Design the closed lower end of a hydraulic lifting cylinder.

Heights count from the top of its 10 mm foot plate. The barrel, 73 mm outside and 63 mm bore, starts at 50 mm. The retracted piston must come to rest at 60 mm, and oil must be able to start it from there. Oil enters from the side through a burst valve with an M18 × 1.5 stud, 12 mm long, and a hexagon 25.4 mm across corners. The foot's bolt heads stand 7.5 mm high, 55 mm either side of the axis, and the valve must pass above them.

Pressure reaches 52 bar, a thrust of 16.2 kN. If the piston runs into its top stop, the barrel pulls on this piece with the same force. One per cylinder, 300 a year, indoors.

Both foot and barrel can be welded on, so I turn the base from S355, a weldable steel. The body is 73 mm in diameter, like the barrel, with 3 mm weld grooves at both rims. At the upper groove, 16.2 kN over a 3 mm throat round 70 mm is about 25 MPa.

A 62.7 mm spigot, 10 mm long, centres the barrel and is the piston's seat at 60 mm. A recess 40 mm wide and 2 mm deep lets oil in under the seated piston, whose face does not seal.

The port is at 25 mm, which keeps the valve's corners 4.8 mm above the bolt heads. It is milled with a 26 mm spot face, 3 mm deep, so that the valve seals on a flat. An 8 mm drilling leads to a 10 mm passage up the axis. Threads and bore side are masked for painting.

The model, in CadQuery:

```python
"""Cylinder base."""

import cadquery as cq

CHAMFER = 1
WELD_GAP = 0.3
PITCH = {5: 0.8, 6: 1, 7: 1, 8: 1.25, 10: 1.5, 12: 1.75, 14: 1.5, 16: 2, 18: 1.5, 20: 2.5, 27: 2, 76: 2}  # ISO metric threads in use
BORE = 63
BARREL_D = 73
BASE_H = 50
BASE_SPIGOT = 10
PORT_Z = 25
OILWAY = 8
GALLERY = 10
BASE_RECESS_D, BASE_RECESS = 40, 2  # lets oil under the seated piston
SPOT_D = 26
SPOT_DEPTH = 3
PORT_TAP = 14
PORT_DRILL = 16.5


def port_hole(body, plane, d, drilling, depth):
    """An oil port that runs in from its spot face, and the drilling behind it."""
    for diameter, length in ((d, PORT_TAP), (d - PITCH[d], PORT_DRILL), (drilling, depth)):
        body = body.copyWorkplane(plane).circle(diameter / 2).cutBlind(length)
    return body


top = BASE_H + BASE_SPIGOT
base = (
    cq.Workplane("XY")
    .circle(BARREL_D / 2)
    .extrude(BASE_H)
    .faces("<Z or >Z")
    .edges()
    .chamfer(3 * CHAMFER)  # weld grooves
    .faces(">Z")
    .workplane()
    .circle((BORE - WELD_GAP) / 2)
    .extrude(BASE_SPIGOT)
    .faces(">Z")
    .workplane()
    .cboreHole(GALLERY, BASE_RECESS_D, BASE_RECESS, depth=top - (PORT_Z - GALLERY / 2))
)

side = cq.Workplane("XZ", origin=(0, BARREL_D / 2, PORT_Z))
base = base.copyWorkplane(side).circle(SPOT_D / 2).cutBlind(SPOT_DEPTH)
result = port_hole(base, side.workplane(offset=SPOT_DEPTH), 18, OILWAY, BARREL_D / 2 - SPOT_DEPTH)
```
